This part joins a camera cradle to the tilt shaft of a motorized head. Distances run outward from the housing's face, or sideways from the tilt axis.
- Shaft: a nose 22.97 mm across stands 3 mm out, with a central M4 thread and a 3 mm dowel at 7.5 mm radius that projects 2.5 mm further. The housing must not be touched.
- Cradle bar: 12 x 13 mm, its corners rounded to a 3 mm radius, square to the axis, its centre 15 mm out and 11.5 mm to one side, the 12 mm side along the axis. It slides, and is locked by hand with an M4 knob.
- Accessories: a 15 mm rod, parallel to the tilt axis, also locked with an M4 knob.
- Load: 59 N hanging 139 mm out; torque 4.4 N m.
- 800 a year, used dry.

Both clamps work by bending their jaws, so the hub is milled from 7075-T6, whose yield is far above that of ordinary grades.

A 46 mm disc carries a block 47 mm long and 21 mm high. The disc stands 0.6 mm off the housing, and its 23 mm recess, 2.4 mm deep, seats on the shaft's nose. There the load makes 59 x 0.136 = 8 N m. On this round face, 11.2 mm in radius, the M4 screw must hold 4 x 8 / 0.0112 = 2860 N to keep the joint closed all over. An M4 at 3 kN barely does, so the screw must be of class 8.8 and tightened to 3 N m, which gives about 4 kN.

The screw's head sits on the floor of the 15.05 mm rod bore, so one opening serves both. For that the bore lies only 3.5 mm off the tilt axis, which leaves a web of 0.9 mm beside the bar's hole.

The bar's hole has 0.06 mm of play and a 3 mm slit. The rod's jaws have a 5.5 mm slit, and a 2 mm cut along the bore's floor frees them to close.

CAD program (FreeCAD, mm):

```python
"""Tilt hub. x runs outward along the tilt axis and starts 20 mm inside the housing's face; the cradle bar runs along z."""

import FreeCAD as App
import Part
from FreeCAD import Vector

PITCH = {2: 0.4, 2.5: 0.45, 3: 0.5, 4: 0.7, 6.35: 1.27}
CORE = {2: 1.6, 2.5: 2.05, 3: 2.5, 4: 3.3, 6.35: 5.1}
CLEAR = {2: 2.4, 2.5: 2.9, 3: 3.4, 4: 4.5}
RUN_OUT = 1.6  # pitches drilled past a blind thread
REAM_ROOM = 0.6  # drilled past a reamed hole
PIN_FIT = 0.02
LEAD_IN = 0.3  # chamfer at the mouth of a fit
CASE_T = 40
MID = CASE_T / 2
SPINDLE_NOSE_D = 23
SPINDLE_NOSE_Z = -3
DRIVE_DOWEL_R, DRIVE_DOWEL_D, DRIVE_DOWEL_L = 7.5, 3, 6
FACE_GAP = 0.6
HUB_D, HUB_FACE, HUB_FRONT, HUB_H, HUB_Y, HUB_R = 46, 25, 43, 21, (-26.5, 20.5), 3
SECTION, SLIDE_PLAY, SLIDE_R = (12, 13), 0.06, 2.7  # the bars bear on their milled flats; the holes clear their corners
BAR_X = 35
BAR_Y = -11.5
BAR_SLIT = (33.5, 36.5)
BAR_JAW_R = 2
BAR_KNOB_Y = -22
BAR_KNOB_THREAD = 6.6
RIG_BORE = 15.05  # takes a 15 mm camera rod
RIG_Y, RIG_FLOOR, RIG_SLIT, RIG_KNOB = 3.5, 27, 5.5, (36, 14.5)
RIG_RELIEF, RIG_RELIEF_Y = 2, -2  # frees the jaws from the bore's floor
X = Vector(1, 0, 0)
Z = Vector(0, 0, 1)


# Each hole is a list of tools that start at p and run along axis into the part.
def bore(p, axis, d, depth):
    return [Part.makeCylinder(d / 2, depth, p, axis)]


def drilled(p, axis, d, depth):
    return bore(p, axis, d, depth) + [Part.makeCone(d / 2, 0, 0.3 * d, p + axis * depth, axis)]


def tapped(p, axis, d, depth):
    return bore(p, axis, d, depth) + drilled(p, axis, CORE[d], depth + RUN_OUT * PITCH[d])


def seat(p, axis, d, depth):
    return bore(p, axis, d, depth) + [Part.makeCone(d / 2 + LEAD_IN, d / 2, LEAD_IN, p, axis)]


def reamed(p, axis, d, depth):
    return seat(p, axis, d, depth) + drilled(p, axis, d - 0.2, depth + REAM_ROOM)


def slab(xs, ys, height=HUB_H):
    """A box between xs and ys, centred on z = 0."""
    return Part.makeBox(xs[1] - xs[0], ys[1] - ys[0], height, Vector(xs[0], ys[0], -height / 2))


def uprights(shape):
    """The edges that run along z over the hub's full height."""
    return [e for e in shape.Edges if abs(e.CenterOfMass.z) < 0.01 and abs(e.Length - HUB_H) < 0.01]


def spindle_socket(p, axis):
    """The recess that the spindle's nose enters"""
    return seat(p, axis, SPINDLE_NOSE_D, -SPINDLE_NOSE_Z - FACE_GAP)


def section(x, y, play):
    w, h = SECTION[0] + play, SECTION[1] + play
    bar = slab((x - w / 2, x + w / 2), (y - h / 2, y + h / 2))
    return bar.makeFillet(SLIDE_R, uprights(bar))


def cut(shape, tools):
    for tool in tools:
        shape = shape.cut(tool)
    return shape.removeSplitter()


HUB_BACK = MID + FACE_GAP

disc = Part.makeCylinder(HUB_D / 2, HUB_FACE - HUB_BACK, Vector(HUB_BACK, 0, 0), X)
block = slab((HUB_FACE, HUB_FRONT), HUB_Y)
block = block.makeFillet(HUB_R, [e for e in uprights(block) if abs(e.CenterOfMass.x - HUB_FRONT) < 0.01])
part = disc.fuse(block).removeSplitter()

back = Vector(HUB_BACK, 0, 0)
part = cut(part, spindle_socket(back, X) + bore(back, X, CLEAR[4], RIG_FLOOR - HUB_BACK))
part = cut(part, reamed(Vector(MID - SPINDLE_NOSE_Z, 0, DRIVE_DOWEL_R), X, DRIVE_DOWEL_D + PIN_FIT, DRIVE_DOWEL_L / 2))

# clamp for the height bar
part = cut(part, [section(BAR_X, BAR_Y, SLIDE_PLAY), slab(BAR_SLIT, (HUB_Y[0], BAR_Y))])
jaws = [
    e for e in uprights(part)
    if abs(e.CenterOfMass.y - HUB_Y[0]) < 0.01 and BAR_SLIT[0] - 0.1 < e.CenterOfMass.x < BAR_SLIT[1] + 0.1
]
part = part.makeFillet(BAR_JAW_R, jaws)
part = cut(part, bore(Vector(HUB_FRONT, BAR_KNOB_Y, 0), -X, CLEAR[4], HUB_FRONT - BAR_SLIT[0]))
part = cut(part, tapped(Vector(BAR_SLIT[0], BAR_KNOB_Y, 0), -X, 4, BAR_KNOB_THREAD))

# clamp for an accessory rod
part = cut(part, seat(Vector(HUB_FRONT, RIG_Y, 0), -X, RIG_BORE, HUB_FRONT - RIG_FLOOR))
part = cut(part, [
    slab((RIG_FLOOR, HUB_FRONT), (RIG_Y, HUB_Y[1]), RIG_SLIT),
    slab((RIG_FLOOR, RIG_FLOOR + RIG_RELIEF), (RIG_RELIEF_Y, HUB_Y[1])),
])
knob = Vector(*RIG_KNOB, -HUB_H / 2)
part = cut(part, bore(knob, Z, CLEAR[4], HUB_H / 2) + bore(knob, Z, 4, HUB_H))

result = part
Part.show(result)
```
